- Stops a customer's compressed air main from blowing back into the compressor.
- Datum: a flat seat at z = 0 with a 32 mm hole, z up. The chamber above it is 50 mm across, and air leaves round the plate.
- A spring-loaded piston rests on the plate, its foot at z = 6 when shut. Both rise 7 mm together, but the plate must be able to drop alone.
- The piston has a guide bore, 10 mm across and 30 deep. A light spring of 9 mm outside lies at its end and needs 16 mm when piston and plate touch.
- An O-ring of 35 x 2 seals on the seat. A disc of 36 x 1.5 with a 3 mm hub holds it from below, with an M5 x 12 screw.
- Worst load: 15 bar from above on the O-ring's 37 mm circle. The air can be damp.
- 3,000 a year.

The plate must fall shut by itself and hold 1.5 x 1,075 = 1.6 kN from the main. I turn it from brass, which damp air doesn't rust, as one piece with its guide stem.

The stem is 9.9 mm across and 14 long. With the 16 mm spring it fills the piston's bore. When the plate drops alone by 7 mm, half the stem is still guided.

The plate is 42 mm across and leaves a ring of 578 mm² in the chamber for the air. Its underside has a recess of 39.6 x 1.5 for O-ring and disc. The 2 mm cord stands out by 0.5 and is squeezed until the metal rim lands on the seat, so the load doesn't crush the rubber.

Over the recess 4.5 mm of brass remain. As a disc resting freely on its rim that sees 1.24 x 1.5 x 19.8² / 4.5² = 36 MPa. The M5 hole is blind, so no air leaks through the stem.

The part in FreeCAD (millimetres):

```python
"""Check plate."""

import FreeCAD as App
import Part
from FreeCAD import Vector

M5 = (5, 0.8)
DRILL_POINT = 0.3  # of its diameter
LEAD_IN = 1
PLATE_D, PLATE_T, PLATE_RECESS_D, PLATE_RECESS_DEEP, STEM_D, STEM_L = 42, 6, 39.6, 1.5, 10, 14
PLATE_HOLE = ((M5[0], 10), (M5[0] - M5[1], 13))  # (diameter, depth) from the recess floor
STEM_PLAY = 0.1


def barrel(d, low, high, top_d=None):
    """A round step about z; with top_d it is a cone."""
    if top_d is None:
        return Part.makeCylinder(d / 2, high - low, Vector(0, 0, low))
    return Part.makeCone(d / 2, top_d / 2, high - low, Vector(0, 0, low))


def drills(z, steps):
    """The metal that a hole up from z takes away, as a list of its round steps."""
    (thread_d, thread_deep), (core_d, core_deep) = steps
    cone = DRILL_POINT * (thread_d - core_d)  # a drill leaves its point
    point = DRILL_POINT * core_d
    return [
        barrel(thread_d, z, z + thread_deep),
        barrel(thread_d, z + thread_deep, z + thread_deep + cone, core_d),
        barrel(core_d, z + thread_deep + cone, z + core_deep),
        barrel(core_d, z + core_deep, z + core_deep + point, 0),
    ]


plate = barrel(PLATE_D, 0, PLATE_T)
top_rim = [e for e in plate.Edges if e.BoundBox.ZMin > PLATE_T - 0.01]
plate = plate.makeChamfer(LEAD_IN, top_rim)
plate = plate.fuse(barrel(STEM_D - STEM_PLAY, PLATE_T, PLATE_T + STEM_L)).removeSplitter()
plate = plate.cut(barrel(PLATE_RECESS_D, 0, PLATE_RECESS_DEEP))
for step in drills(PLATE_RECESS_DEEP, PLATE_HOLE):
    plate = plate.cut(step)

result = plate.removeSplitter()
Part.show(result)
```
